A track sprocket on a mower needs a hub to fix it to its gearmotor's output shaft.

Positions are along the shaft from the sprocket's mid-plane, outboard positive, in mm:
- Shaft: 25 diameter, from a 30 mm shoulder at −20 to its end at +19, with an M10 thread in the end.
- Key: 8 × 7 × 32 with round ends, centred at 0.
- Sprocket: 10 mm steel plate, to be fixed on for good. Its spokes leave a solid middle 76 mm across.
- An end washer, 36 mm across, and the M10 bolt hold the hub against the shoulder.

The drive peaks at 130 N m in both directions, and the track pulls with up to 1,500 N. Mud packs around the hub. The yearly quantity is 600.

Torque through the key comes first: 130 / 0.0125 = 10.4 kN. The straight part of the key is 24 mm long and stands about 3.1 mm into the hub, so the pressure is 140 MPa. Mild steel S235 carries that and welds without trouble to the sprocket, so nothing stronger is needed.

The hub is turned from bar, 40 mm long. That is 1 mm longer than the shaft beyond its shoulder, so the end washer clamps the hub and not the shaft.

The sprocket slides over a 45 mm seat up to a 49 mm collar. The 2 mm step sets it square and in its plane before welding. Over the keyway 6.7 mm of wall remains at the seat.

Welding pulls the bore out of round, so reaming and broaching come after it. The outboard end is chamfered to lead the sprocket on.

The model, in build123d:

```python
"""Sprocket hub."""

import math
from build123d import *

SPROCKET_T = 10
SPROCKET_HUB_D, SPROCKET_SEAT, SPROCKET_HUB_L = 49, 45, 40
OUTPUT_D, OUTPUT_KEY = 25, (8, 7, 32)  # key to DIN 6885


def rounded(corners):
    """A face through corners (x, y) or (x, y, radius)."""
    points, edges, ends = [Vector(*c[:2]) for c in corners], [], []
    for k, corner in enumerate(corners):
        p, r = points[k], corner[2] if len(corner) > 2 else 0
        a, b = (points[k - 1] - p).normalized(), (points[(k + 1) % len(points)] - p).normalized()
        half = math.radians(a.get_angle(b)) / 2
        reach = r / math.tan(half)
        ends.append((p + a * reach, p + b * reach))
        if r:
            edges.append(Edge.make_three_point_arc(ends[-1][0], p + (a + b).normalized() * (r / math.sin(half) - r), ends[-1][1]))
    edges += [Edge.make_line(ends[k - 1][1], ends[k][0]) for k in range(len(ends)) if (ends[k - 1][1] - ends[k][0]).length > 1e-6]
    face = Face(Wire(edges))
    return face if face.normal_at().Z > 0 else Face(Wire([e.reversed() for e in face.outer_wire().order_edges()[::-1]]))


def lathe_section(profile):
    """A turned piece's half section from corners (diameter, z)."""
    return Plane.XZ * rounded([(c[0] / 2, *c[1:]) for c in profile])


def keyway_top(shaft, key):
    """From the axis to the floor of the hub's keyway."""
    return round(shaft / 2 + key[1] * 0.47, 1)


def keyed(profile, shaft, key):
    with BuildPart() as hub:
        revolve(lathe_section(profile), Axis.Z)
        Box(keyway_top(shaft, key), key[0], 200, align=(Align.MIN, Align.CENTER, Align.CENTER), mode=Mode.SUBTRACT)
    return hub.part


end = SPROCKET_HUB_L / 2

result = keyed([(OUTPUT_D + 1, -end), (SPROCKET_HUB_D, -end), (SPROCKET_HUB_D, -SPROCKET_T / 2), (SPROCKET_SEAT, -SPROCKET_T / 2), (SPROCKET_SEAT, end - 1), (SPROCKET_SEAT - 2, end),
              (OUTPUT_D + 1, end), (OUTPUT_D, end - 0.5), (OUTPUT_D, 0.5 - end)], OUTPUT_D, OUTPUT_KEY)
```
